- Function: joins a drone's leg tube to a rocking foot.
- Datum: the foot's pivot, x outward from the aircraft, z up; mm.
- Leg: box tube 25 × 20 with 6 mm corners, the 20 side in the leg's plane. Its end is 6.6 inboard and 32.7 above the pivot, and it leans out 36° from the plumb line.
- Foot: a rocker 13.5 thick on an M4 bolt along x. It must stop at about 18° either way; its upper shoulders slope from 8.5 above the pivot, 11 to the side, down to 7.5 above it, 19 to the side.
- Must come off the tube for repair.
- Load: about 250 N upward in a hard landing.
- Mud, rain and grit.
- 240 a year.

The tube arrives at 36° and the pivot is level, so the shape has no common direction for a mould or a cutter. At 240 a year I sinter it in PA12, which needs no tool.

A sleeve with a wall of 1.5 to 1.8 mm holds the last 27 mm of the tube, with 0.2 mm of room all round. A 2 mm slit and an 8 mm high band with an M3 screw clamp it, so it comes off without harming the tube. The sleeve's floor is closed and the slit ends 8 mm above it, so without a drain rain would stand round the tube's end and could freeze there. A 4 mm hole in the middle of the inboard wall, where the floor is lowest, lets it out. The hole is square to the tube, centred on the level of the floor and 6 mm deep, so that it reaches in under the tube's wall and drains the tube too.

Below is a clevis, 26 mm wide, with a 14 mm gap for the rocker. Its roof lies 12 mm above the pivot and ends 9.9 mm to either side of it. The rocker's shoulders meet these edges at 18.5°, so no separate stop is needed. The bolt's head is sunk 2 mm, which leaves 4 mm of that cheek. Half of 250 N on 4 × 4 mm is 8 MPa, low for PA12.

CAD program (OpenSCAD, mm):

```openscad
// Foot sleeve. Slit sleeve with a clamp band round three sides, and the clevis for the rocker.
// The origin is on the ground under the aircraft's middle; the foot's pivot lies at x = 551, z = 20.

$fn = 96;

PRINT_GAP = 0.2;
LEG_ROOT = [208.5, 600];
LEG_RUNS = [[49, 26], [119, 75], [340, 16], [180, 36]];  // length, angle from the plumb line
LEG_W = 25;
LEG_D = 20;
LEG_CORNER = 6;
FOOT_R = 551;
FOOT_Z = 20;
FOOT_W = 26;
ROCKER_T = 13.5;
SLEEVE_L = 27;
SLEEVE_WALL = 2;
FOOT_COLLAR_H = 8;
FOOT_EAR_Y = 20;

deep = LEG_D / 2 + SLEEVE_WALL;
wide = LEG_W / 2 + SLEEVE_WALL;
gap = ROCKER_T / 2 + 0.25;
eps = 0.01;

function leg_corner(n) =
    n == 0 ? [LEG_ROOT[0], 0, LEG_ROOT[1]]
           : leg_corner(n - 1)
             + LEG_RUNS[n - 1][0] * [sin(LEG_RUNS[n - 1][1]), 0, -cos(LEG_RUNS[n - 1][1])];

// The leg's lower end, z along the leg and out of it
module at_leg_end() {
    last = len(LEG_RUNS);
    translate(leg_corner(last))
        rotate([0, 180 - LEG_RUNS[last - 1][1], 0])
            children();
}

module slab(x0, x1, y0, y1, z0, z1) {
    translate([x0, y0, z0])
        cube([x1 - x0, y1 - y0, z1 - z0]);
}

// A cylinder along x
module rod(d, x0, x1) {
    translate([x0, 0, 0])
        rotate([0, 90, 0])
            cylinder(d = d, h = x1 - x0);
}

module rounded_rectangle(w, h, r) {
    offset(r = r)
        square([w - 2 * r, h - 2 * r], center = true);
}

module facets(grow) {
    x1 = deep + grow;
    y1 = wide - 5 + grow / 2;
    x2 = deep - 5 + grow / 2;
    y2 = wide + grow;
    offset(r = 1) offset(delta = -1)
        polygon([[x1, y1], [x2, y2], [-x2, y2], [-x1, y1],
                 [-x1, -y1], [-x2, -y2], [x2, -y2], [x1, -y1]]);
}

module collar_outline() {
    difference() {
        facets(2);
        translate([0, wide])
            square([2 * LEG_D, 10], center = true);
    }
    translate([0, 4 - FOOT_EAR_Y])
        rounded_rectangle(16, 18, 2);
}

module clevis_outline() {
    r = 8.5;
    low = FOOT_Z - 10 + r;
    hull()
        for (s = [-1, 1])
            translate([s * (9 - r), low])
                circle(r);
    polygon([[9, low], [9, FOOT_Z + 8], [wide - 3, FOOT_Z + 19], [wide - 5, FOOT_Z + 25],
             [5 - wide, FOOT_Z + 25], [3 - wide, FOOT_Z + 19], [-9, FOOT_Z + 8], [-9, low]]);
}

module body() {
    intersection() {
        at_leg_end()
            translate([0, 0, -SLEEVE_L]) {
                linear_extrude(SLEEVE_L + 20)
                    facets(0);
                linear_extrude(FOOT_COLLAR_H)
                    collar_outline();
            }
        slab(500, FOOT_R + FOOT_W / 2, -30, 30, FOOT_Z + 17, 120);
    }
    translate([FOOT_R - FOOT_W / 2, 0, 0])
        rotate([90, 0, 90])
            linear_extrude(FOOT_W)
                clevis_outline();
}

difference() {
    body();

    at_leg_end() {
        // socket for the leg's tube
        translate([0, 0, -SLEEVE_L - eps])
            linear_extrude(SLEEVE_L + eps)
                rounded_rectangle(LEG_D + 2 * PRINT_GAP, LEG_W + 2 * PRINT_GAP, LEG_CORNER);
        // slit
        slab(-1, 1, -30, 0, -SLEEVE_L - eps, -8);
        // drain at the floor's lowest edge, in under the tube's wall
        rod(4, deep - 6, deep + 1);
        // the collar's screw
        translate([0, -FOOT_EAR_Y, FOOT_COLLAR_H / 2 - SLEEVE_L])
            rod(3.4, -12, 12);
    }

    // room for the rocker
    slab(FOOT_R - gap, FOOT_R + gap, -20, 20, 0, FOOT_Z + 12);
    slab(FOOT_R + FOOT_W / 2 - 3, 600, -5, 5, FOOT_Z + 8, FOOT_Z + 20);

    // pivot screw and its head
    translate([0, 0, FOOT_Z]) {
        rod(4.2, 500, 600);
        rod(8.2, FOOT_R + FOOT_W / 2 - 2, 600);
    }
}
```
